- One of two points by which a crane lifts an 80 kg motor.
- Sits on the upright side of the motor's shroud. Heights are from the centre of a horizontal T-slot in that side:
  - the slot is 8 mm wide and holds sliding M5 nuts, 12 mm long
  - the flat face ends 17.5 mm up, then slopes inward at 45°
  - the shroud's top is at 43.5 mm
- Takes a shackle with a 16 mm pin.
- Load: 400 N upward together with 230 N inward, from a sling leaning 30°.
- Workshop air with oil mist.
- 4,000 a year.

The inward pull decides the thickness, because the lug stands free above the point where the shroud slopes away. The eye is 70 mm above the slot, so its lever is 52.5 mm and the moment 12.1 N m. A plate 42 × 4 mm has a section modulus of 112 mm³, which gives 108 MPa, under half the 235 MPa yield of S235.

The plate keeps its full width past that point, then tapers to 25 mm at the top, where bending vanishes. The 18 mm eye passes the 16 mm pin with room to tilt, and leaves 16 mm of steel above it.

The shackle decides the eye's height. The shackle's own eyes are about 30 mm across. With the lug's eye at 50 mm they would hang to about 36 mm, some 7.5 mm below the shroud's top, and the inward pull would slide the inner one against the shroud. At 70 mm they hang to about 56 mm, which clears a tilted shackle too. The lug's top is therefore at 95 mm.

Two 5.5 mm holes, 21 mm apart, keep the lug from turning and leave 9 mm between the nuts. The lug is flat, so it is laser cut, with 3 mm corner radii, then powder coated.

The part in CadQuery (millimetres):

```python
"""Lifting lug."""

import cadquery as cq

CLEAR = {2.5: 2.9, 3: 3.4, 4: 4.5, 5: 5.5, 6: 6.6, 8: 9}
LUG_T = 4
LUG_W = 42
LUG_TOP_W = 25
LUG_R = 3
LUG_BELOW, LUG_KNEE, LUG_TOP, LUG_EYE_AT, LUG_EYE = 9, 21, 95, 70, 18  # from the screws' line; the eye is high enough to keep the shackle off the shroud
LUG_SCREW_PITCH = 21

half = [(LUG_W / 2, -LUG_BELOW), (LUG_W / 2, LUG_KNEE), (LUG_TOP_W / 2, LUG_TOP)]

lug = (
    cq.Workplane("XY")
    .polyline(half + [(-x, y) for x, y in half[::-1]])
    .close()
    .extrude(LUG_T)
    .edges("|Z")
    .fillet(LUG_R)
)
eye = cq.Workplane("XY").center(0, LUG_EYE_AT).circle(LUG_EYE / 2).extrude(LUG_T)
screws = (
    cq.Workplane("XY")
    .pushPoints([(-LUG_SCREW_PITCH / 2, 0), (LUG_SCREW_PITCH / 2, 0)])
    .circle(CLEAR[5] / 2)
    .extrude(LUG_T)
)

result = lug.cut(eye).cut(screws)
```
